Each finger of a fruit gripper has a T2.5 toothed belt, 14 mm wide, that pulls the fruit in, and this pulley drives it. The pulley runs freely on a fixed 4 mm pin, between bosses 22.7 mm apart. From its lower end, a gear with a 12.92 mm bore drives it from 0 to 5 mm, and the belt runs from 8 to 22 mm, guided at its edges by the finger. The belt must give 11 N from a torque of 0.09 N m, with peaks of 0.28 N m, and juice and damp are usual. Two pulleys a gripper make 40 a year.

Torque and pull settle the size: 0.09 N m / 11 N is a pitch radius of about 8 mm, which 20 teeth of 2.5 mm pitch give. Aluminium bar with this tooth form is sold by the length, so no teeth are cut. The pulley is sawn from 15.4 mm bar and turned to 22.5 mm long.

The lower 5 mm is turned to 13 mm and knurled. The gear is pressed on with 0.08 mm of interference, and the knurl carries the torque without a key. The toothed part has no flanges, because the finger guides the belt.

Each end has a seat, 4 mm deep, for a 4 x 9 x 4 ball bearing, 0.01 mm tight on the outer ring. Between them the bore is 7.5 mm and leaves a shoulder for each ring. The thinnest wall, under the gear, is 2 mm.

The part in FreeCAD (millimetres):

```python
"""Belt pulley, upright along z; its lower end lies at z = 3.5, not at 0."""

import FreeCAD as App
import Part
from FreeCAD import Vector

DRUM_TEETH, DRUM_GROOVE = 20, (1.75, 1.05, 0.75)  # pulleys and idlers are cut from toothed bar T2.5 to DIN 7721; a groove's mouth, floor and depth
GEAR_Z = 3.5
GEAR_W = 5
GEAR_SEAT = 13
DRUM_D = 15.4
DRUM_BORE = 7.5
DRUM_TOP = 26
TIGHT = 0.02  # seats of pressed outer rings lie so much under size; those of the smallest half as much
BEARINGS = {"6004": (20, 42, 12), "6805": (25, 37, 7), "6801": (12, 21, 5), "608": (8, 22, 7), "684": (4, 9, 4), "7000": (10, 26, 8)}
Z = Vector(0, 0, 1)


def outline(points):
    return Part.Face(Part.makePolygon(points + points[:1]))


def turned(profile):
    """Revolves a profile of (diameter, z) points."""
    return outline([Vector(d / 2, 0, z) for d, z in profile]).revolve(Vector(0, 0, 0), Z, 360)


def bearing_seats(z0, z1):
    seat, w = BEARINGS["684"][1] - TIGHT / 2, BEARINGS["684"][2]
    return turned([(0, z0), (seat, z0), (seat, z0 + w), (DRUM_BORE, z0 + w), (DRUM_BORE, z1 - w), (seat, z1 - w), (seat, z1), (0, z1)])


DRUM_Z = GEAR_Z + GEAR_W


def toothed_bar(z0, z1):
    mouth, floor, depth = DRUM_GROOVE
    r = DRUM_D / 2
    outer = 2 * mouth - floor  # the flanks run on past the mouth by the groove's depth
    groove = outline([
        Vector(r - depth, -floor / 2, z0),
        Vector(r + depth, -outer / 2, z0),
        Vector(r + depth, outer / 2, z0),
        Vector(r - depth, floor / 2, z0),
    ]).extrude(Z * (z1 - z0))
    bar = Part.makeCylinder(r, z1 - z0, Vector(0, 0, z0))
    bar.rotate(Vector(0, 0, 0), Z, 180 / DRUM_TEETH)  # the seam falls into a groove
    grooves = [groove.rotated(Vector(0, 0, 0), Z, (i + 0.5) * 360 / DRUM_TEETH) for i in range(DRUM_TEETH)]
    return bar.cut(grooves)


def make_belt_pulley():
    pulley = toothed_bar(DRUM_Z, DRUM_TOP)
    pulley = pulley.fuse(turned([(0, GEAR_Z), (GEAR_SEAT - 0.8, GEAR_Z), (GEAR_SEAT, GEAR_Z + 0.4), (GEAR_SEAT, DRUM_Z), (0, DRUM_Z)]))  # knurled for its gear
    return pulley.cut(bearing_seats(GEAR_Z, DRUM_TOP)).removeSplitter()


result = make_belt_pulley()
Part.show(result)
```
